The main shaft of a vacuum breaker rocks about 9° at each operation and may then stand under load for months. It runs in four plain bearings per breaker, and we need one bush for all of them.

The shaft measures 29.94 mm. The seats are 38 mm bores in steel plates, two of them 5 mm thick and two 6 mm. At two bearings a steel collar, 45 mm across and pinned to the shaft, stands 4.5 mm from the plate. The bushes there must locate the shaft endways with about 0.5 mm of play each way.

The most heavily loaded bearing takes 79% of the trip latch's 7.7 kN, plus 1.6 kN from the contact springs: 7.7 kN in all.

Expect indoor air up to 40 °C and little maintenance. 1,600 a year.

Long standstill under load, then a sudden short movement, calls for a bearing metal that won't seize on steel when grease is scarce. I chose CuSn12 bronze, turned from bar.

A plate alone would give only 5 or 6 mm of bearing length. The bush has a flange 4 mm thick and a sleeve 8 mm long, which passes through either plate. Less a 0.5 mm chamfer, 11.5 mm carry the shaft: 7,700 / (30 x 11.5) = 22 MPa.

The flange is 45 mm across, like the collars. It stops the bush when it is pressed in and takes the shaft's end thrust. Its 4 mm leave 0.5 mm to a collar.

The sleeve is 38.06 mm outside, so it grips its seat by 0.06 mm. Pressing it in closes the bore by about 0.05 mm. I therefore cut the bore to 30.05 mm; it ends near 30.00 mm and gives the shaft 0.06 mm of play.

CAD program (FreeCAD, mm):

```python
"""Main bush."""

import FreeCAD as App
import Part
from FreeCAD import Vector

SWITCH_SHAFT_D = 25
MAIN_SHAFT_D = 30


def turned(profile):
    """Revolves a profile of (radius, z) about z."""
    points = [Vector(r, 0, z) for r, z in profile]
    face = Part.Face(Part.makePolygon(points + points[:1]))
    return face.revolve(Vector(0, 0, 0), Vector(0, 0, 1), 360)


BUSH_FLANGE, BUSH_LONG, BUSH_LIP, BUSH_GRIP = 4, 8, 3.5, 0.06
BUSH_CLOSING = 0.05  # the bore is cut so much over, and closes by as much as the bush is pressed in
EDGE = 0.5  # chamfer on turned ends
BUSH_SEAT = {SWITCH_SHAFT_D: 32, MAIN_SHAFT_D: 38}
d = MAIN_SHAFT_D

seat, flange = (BUSH_SEAT[d] + BUSH_GRIP) / 2, BUSH_SEAT[d] / 2 + BUSH_LIP
bore = (d + BUSH_CLOSING) / 2

result = turned([
    (bore, -BUSH_FLANGE),
    (flange, -BUSH_FLANGE),
    (flange, 0),
    (seat, 0),
    (seat, BUSH_LONG - 2 * EDGE),
    (seat - EDGE, BUSH_LONG),
    (bore + EDGE, BUSH_LONG),
    (bore, BUSH_LONG - EDGE),
])
Part.show(result)
```
